Behind a feathered bird in a table ornament, a branch should rise past its right side and over its back, to carry two leaves and a berry. Take the perch's axis at deck level as the origin, in mm. The bird stands 47.5 up and faces 220 degrees; it is 18 wide and 36 high, its head turns and its tail rocks, and nothing may touch it. The branch is held in a brass trunk, 5 thick, by a hole 2.2 across and 3.5 deep at (-6.9, -1.3, 31.5) that opens toward 160 degrees. The stalks, 1 mm brass wire, are soldered on near (-8, -1, 31.5), (-5, 10.5, 63) and (15, 14, 75.5). It should look grown, not bent to a pattern, and it is dusted now and then. We need 150 a year.

The stalks are soldered on, so the branch is brass wire, 2 mm thick: it fits the hole with room for glue and holds its shape when dusted. It is painted after soldering.

The wire runs straight for some 6 mm from the bottom of the hole, of which 3.5 are in the trunk, and the berry's stalk sits on the rest. It then swings out to (-22.5, 4, 44.5), about 17 from the bird's middle plane, before it climbs. Beside the body it is still over 10 from that plane, against a half width of 9. Only above the back does it cross behind the head, to end at (16, 14, 76), over the tail.

Five bends in different planes give the grown look. All have a radius of 4, twice the wire's thickness, so one bending tool makes them without cracking the wire.

The model, in build123d:

```python
"""Arch branch. Its origin is the middle of the wire's end at the bottom of the trunk's hole, with the brief's axes; the heights in BRANCHES count from 90 below deck level."""

import math
from build123d import *

def sin(angle):
    return math.sin(math.radians(angle))


def cos(angle):
    return math.cos(math.radians(angle))


def polar(radius, angle, about=(0, 0)):
    return (about[0] + radius * cos(angle), about[1] + radius * sin(angle))


TOUCH = 0.02  # between the trunk and the perch
PERCH_D = 5
TRUNK_D = 5
BRANCH_D = 2
BRANCH_BEND_R = 4
BRANCH_DEPTH = 3.5
TRUNK_ANGLE = 206
TRUNK = polar((TRUNK_D + PERCH_D) / 2 + TOUCH, TRUNK_ANGLE)
BRANCHES = {  # height and direction of its hole in the trunk, then its corners
    "Arch branch": (121.5, 160, [(-22.5, 4, 134.5), (-18.5, 7, 142), (-10.5, 9, 149), (1, 12, 158), (16, 14, 166)]),
    "Upright branch": (118.5, 300, [(16.5, -9, 127), (24.5, -8, 140), (26, -8, 150), (26, -8, 170)]),
    "Drooping branch": (115.5, 195, [(-17, -4, 129), (-25.5, -4, 137), (-36, -9, 124.5), (-37.5, -10, 118)]),
    "Side branch": (112.5, 100, [(8, 7, 119), (18, 9, 121), (31, 12, 125.5)]),
    "Short branch": (109.5, 225, [(-21, -8, 112.5), (-29, -11, 112.5), (-36, -14, 114.5)]),
    "Low branch": (106, 290, [(34, -16, 100), (42, -14, 101), (46.5, -10, 106), (46.5, -8, 118)])}


def bent_wire(d, radius, points):
    """Round wire through the points, bent at that radius."""
    with BuildPart() as wire:
        with BuildLine() as path:
            FilletPolyline(*points, radius=radius) if len(points) > 2 else Line(*points)
        with BuildSketch(Plane(points[0], z_dir=Vector(points[1]) - Vector(points[0]))):
            Circle(d / 2)
        sweep(path=path.wire())
    return wire.part


def from_start(path):
    return [Vector(point) - Vector(path[0]) for point in path]


def branch_path(name):
    """From the bottom of its hole in the trunk to its end."""
    z, angle, corners = BRANCHES[name]
    return [(*polar(TRUNK_D / 2 - BRANCH_DEPTH, angle, TRUNK), z), (*polar(TRUNK_D / 2 + 4.5, angle, TRUNK), z), *corners]


name = "Arch branch"

result = bent_wire(BRANCH_D, BRANCH_BEND_R, from_start(branch_path(name)))
```
